A crown gear is wanted for the wheel axle of a small robot. A vertical pinion drives it, 2:1 down. The pinion has 10 teeth, module 0.5, 20 degrees, shifted out by 0.3 module, with a tip radius of 3.15 mm.

Take the point where the pinion's axis crosses the axle's as zero and measure along the axle, in mm. The pinion's teeth stand from 3 to 8 above the axle's axis. The axle has a collar, 4.4 across, from 1.9 to 3.3, then a knurled seat, 3.2 over the crests, up to 8.4. A nylon wall stands at 8.9, in the rocker that carries the axle. Axle and rocker tilt together, up to 3 degrees each way, about a point on the pinion's axis 5 above the axle's. There is room to a radius of 7.

The gear carries 16 mN m, 38 at stall, at 165 rpm, greased. The mesh pushes it away from the pinion. 200,000 pieces a year.

Twenty teeth give the ratio. They stand on the face of a disc 12.4 mm across and 1.5 mm thick, from a radius of 4.75 to 6 mm, so they clear the collar inside them. At stall they carry 38 / 5 = 7.6 N. I mould the gear in acetal, which runs well against small pinions in grease.

The depth of the mesh matters most, and two faces set it. The disc rests against the collar at 3.3, which leaves 0.15 mm between the pinion's tips and the roots of the teeth. Rocking brings the disc up to 0.1 mm nearer, at the pinion's lower end, and it still clears. Behind the disc a hub, 5.5 mm long over all, ends 0.1 mm from the nylon wall. The mesh pushes the gear that way, so the wall takes the thrust and the teeth can't part.

The bore is 3.1 mm, 0.1 tight on the knurls, and goes right through because the axle continues to its wheel.

The model, in FreeCAD:

```python
"""Axle crown. z runs along the axle, away from the pinion; z = 0 is the disc's toothed face, 3.3 mm from the pinion's axis."""

import FreeCAD as App
import Part
from FreeCAD import Vector
from math import acos, cos, pi, radians, tan

DRAFT = 1
MODULE, PRESSURE_ANGLE, SHIFT, THINNING = 0.5, 20, 0.3, 0.04
PINION_TEETH = 10
AXLE_TEETH = 20
ACETAL_PRESS = 0.1
CROWN_DISC = 1.5
WIDE_HUB_D = 6.2
CROWN_KNURL_D = 3.2
ROCKER_W = 20.8
ROCKER_WALL = 1.5


def post(places, root, tip, d, draft=DRAFT):
    """Round bosses, or the holes of core pins; d is the diameter at the tip."""
    height = abs(tip - root)
    direction = Vector(0, 0, 1 if tip > root else -1)
    if draft:
        root_r = d / 2 + height * tan(radians(draft))
        return [Part.makeCone(root_r, d / 2, height, Vector(x, y, root), direction) for x, y in places]
    return [Part.makeCylinder(d / 2, height, Vector(x, y, root), direction) for x, y in places]


def bore(shape, places, root, tip, d, lead=0.3):
    """Parallel holes with a lead-in at their mouth."""
    shape = shape.cut(post(places, root, tip, d, 0))
    if lead:
        shape = shape.cut(post(places, root, root + (lead if tip > root else -lead), d, 45))
    return shape


def involute(angle):
    return tan(angle) - angle


def half_tooth(teeth, shift, r):
    """Half the angle that an involute tooth takes up at radius r."""
    alpha, pitch_r = radians(PRESSURE_ANGLE), MODULE * teeth / 2
    return (pi / 2 + 2 * shift * tan(alpha) - THINNING / MODULE) / teeth + involute(alpha) - involute(acos(min(pitch_r * cos(alpha) / r, 1)))


def crown_levels(pinion):
    """How far the tips and the roots of a crown gear's teeth lie from its pinion's axis."""
    pitch_r = MODULE * pinion / 2
    return pitch_r - MODULE * (1 - SHIFT) + 0.1, pitch_r + MODULE * (1.3 + SHIFT)


def crown_radii(teeth):
    return 0.95 * MODULE * teeth / 2, 1.2 * MODULE * teeth / 2


def crown_tooth(teeth, pinion):
    """A face-gear tooth on +x, hanging down from z = 0: at each radius it is the rack that rolls on the pinion there."""
    tip, root = crown_levels(pinion)
    inner, outer = crown_radii(teeth)
    sections = []
    for r in (inner, (2 * inner + outer) / 3, outer):
        roll_r = r * pinion / teeth
        slope = tan(acos(MODULE * pinion / 2 * cos(radians(PRESSURE_ANGLE)) / roll_r))
        half = lambda depth: max(pi * r / teeth - roll_r * half_tooth(pinion, SHIFT, roll_r) - 0.06 + (depth - roll_r) * slope, 0.05)
        foot = min(half(root), 0.47 * pi * r / teeth * 2)
        corners = [Vector(r, -foot, 0), Vector(r, foot, 0), Vector(r, half(tip), tip - root), Vector(r, -half(tip), tip - root)]
        sections.append(Part.makePolygon(corners + corners[:1]))
    return Part.makeLoft(sections, True, True)


AXLE_CROWN_Y = crown_levels(PINION_TEETH)[1]
AXLE_CROWN_L = ROCKER_W / 2 - ROCKER_WALL - 0.1 - AXLE_CROWN_Y  # its hub thrusts on the rocker, which sets the depth of the mesh


def make_axle_crown():
    disc = post([(0, 0)], 0, CROWN_DISC, 2 * crown_radii(AXLE_TEETH)[1] + 0.4, 0)[0]
    hub = post([(0, 0)], CROWN_DISC, AXLE_CROWN_L, WIDE_HUB_D)
    tooth = crown_tooth(AXLE_TEETH, PINION_TEETH)
    teeth = [tooth.rotated(Vector(0, 0, 0), Vector(0, 0, 1), 360 * i / AXLE_TEETH) for i in range(AXLE_TEETH)]
    gear = disc.fuse(hub + teeth).removeSplitter()
    return bore(gear, [(0, 0)], 0, AXLE_CROWN_L, CROWN_KNURL_D - ACETAL_PRESS)


result = make_axle_crown()
Part.show(result)
```
